- Moving contact bar of a limit switch. It joins two fixed contacts and carries 6 A at 250 V.
- Datum: its centre. The fixed contacts are 7.3 mm to each side.
- It floats on a plastic stud, 2 mm square, under a head 3.2 mm square. It must rock a little, so that both ends touch, but not turn.
- A spring, 3.6 mm outside, presses on its middle with 1.1 N.
- Each end takes a bought contact rivet with a 1.5 mm shank and a 3 mm face.
- If the contacts weld, the stud's head pulls them apart with 10 N.
- Room: 19.6 mm long and 4.7 mm wide.
- Two in each switch, so 200,000 a year.

The bar has to conduct, yet not bend when it is torn off a weld. Phosphor bronze does both.

It is 19.2 x 4.2 mm, nearly the whole room, and 0.61 mm thick. The weakest section is beside the stud's hole, where 1.9 mm of width is left, or 1.16 mm². At 6 A that is about 5 A/mm², fair for so short a bar. In the weld case each end holds 5 N at 5.7 mm from the edge of the stud's head, which gives about 240 MPa there. Hard-rolled bronze stays elastic at that.

The hole is 2.3 mm square: 0.15 mm of play on each side lets the bar rock, and the flats stop it turning. Two 1.6 mm holes take the rivets, whose shanks swell to fill them.

Flat and symmetric, it is pierced and blanked from strip and tumbled to take off the burrs.

The part in FreeCAD (millimetres):

```python
"""Bridge. The origin is at the middle of its underside, half the thickness below the bar's centre."""

import FreeCAD as App
import Part
from FreeCAD import Vector

STUD_HOLE = 2.3
BRIDGE_L = 19.2
BRIDGE_W = 4.2
BRIDGE_T = 0.61
RIVET_HOLE = 1.6
CONTACT_X = 7.3


def rounded_plate(length, width, radius):
    """Plate of the bridge's thickness, centred on Z, with rounded upright edges."""
    box = Part.makeBox(length, width, BRIDGE_T, Vector(-length / 2, -width / 2, 0))
    upright = [e for e in box.Edges if abs(e.tangentAt(e.FirstParameter).z) > 0.9]
    return box.makeFillet(radius, upright)


stud_hole = rounded_plate(STUD_HOLE, STUD_HOLE, BRIDGE_T / 2)

bridge = rounded_plate(BRIDGE_L, BRIDGE_W, BRIDGE_W / 4).cut(stud_hole)
for x in (-CONTACT_X, CONTACT_X):
    bridge = bridge.cut(Part.makeCylinder(RIVET_HOLE / 2, BRIDGE_T, Vector(x, 0, 0)))

result = bridge
Part.show(result)
```
